A toy stag needs 200,000 left eyes a year, each a red dome that glows from a lamp inside the head and that a child must not be able to pull out. The head shell has an oval hole of 9.8 × 8.0 mm, its long axis rising 15° toward the tail, which runs square to the head's middle plane; it is straight for 1.7 mm from an inner seat and then flares to the outside. The seat, 11 mm from the middle plane at the hole's centre, moves outward 0.2 mm per millimetre toward the tail and inward 0.1 mm per millimetre upward, and offers an oval land of 12.4 × 10.2 mm.

Since the eye must not come out, it goes in from inside the head and a flange stops it. The flange is 1.1 mm thick and stands out 1.1 mm along the long axis. That keeps it within the land and leaves room for glue.

The barrel is 9.6 × 7.9 mm, so it has about 0.1 mm of play all round. It runs 2 mm straight and ends in a dome 3 mm high, which stands in the flared part of the hole.

Red clear PC passes the light and withstands knocks. The back is hollowed to a half ellipsoid, leaving about 1.5 mm at the crown: the lamp shines into the hollow, and no thick lump is left to sink as it cools.

The flange and the dome follow the slope of the seat, but the barrel's sides run square to the middle plane. The eye therefore slides straight into its hole, and leaves a two-part injection mould without a slide.

The model, in CadQuery:

```python
"""Left eye, in its place in the toy: X toward the tail, Y up, Z outward from the head's middle plane. The hole's centre is at EYE_AT."""

import math
import cadquery as cq

LEFT = 1
EYE_AT, EYE_TURN, EYE_D, EYE_OVAL = (-61.3, 141.4), 15, 9.6, 0.82
EYE_SEAT = (11, 0.2, -0.1)  # Z at its middle, slope along X and Y
EYE_SKIRT, EYE_DOME, EYE_FLANGE, EYE_WALL = 2, 3, 1.1, 1.2


def handed(body, side):
    return body if side == LEFT else body.mirror("XY")


def on_eye_seat(body):
    """Makes a round shape oval, and lays it on the sloping seat of the left eye."""
    c, s, (z, along, up) = math.cos(math.radians(EYE_TURN)), math.sin(math.radians(EYE_TURN)), EYE_SEAT
    x, y = (c, -s * EYE_OVAL), (s, c * EYE_OVAL)
    matrix = cq.Matrix([
        [*x, 0, EYE_AT[0]],
        [*y, 0, EYE_AT[1]],
        [along * x[0] + up * y[0], along * x[1] + up * y[1], 1, z],
    ])
    return cq.Workplane(obj=body.solids().val().transformGeometry(matrix))


def round_eye():
    r, rim = EYE_D / 2, EYE_D / 2 + EYE_FLANGE
    hollow_r = r - EYE_WALL + 0.2
    hollow_h = EYE_FLANGE + EYE_SKIRT + EYE_DOME - EYE_WALL - 0.3
    hollow = (
        cq.Workplane("XZ")
        .moveTo(0, -EYE_FLANGE)
        .lineTo(hollow_r, -EYE_FLANGE)
        .ellipseArc(hollow_r, hollow_h, 0, 90)
        .close()
        .revolve(360, (0, 0), (0, 1))
    )
    return (
        cq.Workplane("XZ")
        .moveTo(0, -EYE_FLANGE)
        .lineTo(rim, -EYE_FLANGE)
        .lineTo(rim, 0)
        .lineTo(r, 0)
        .lineTo(r, EYE_SKIRT)
        .ellipseArc(r, EYE_DOME, 0, 90)
        .close()
        .revolve(360, (0, 0), (0, 1))
        .cut(hollow)
    )


side = LEFT

eye = on_eye_seat(round_eye())

result = handed(eye, side)
```
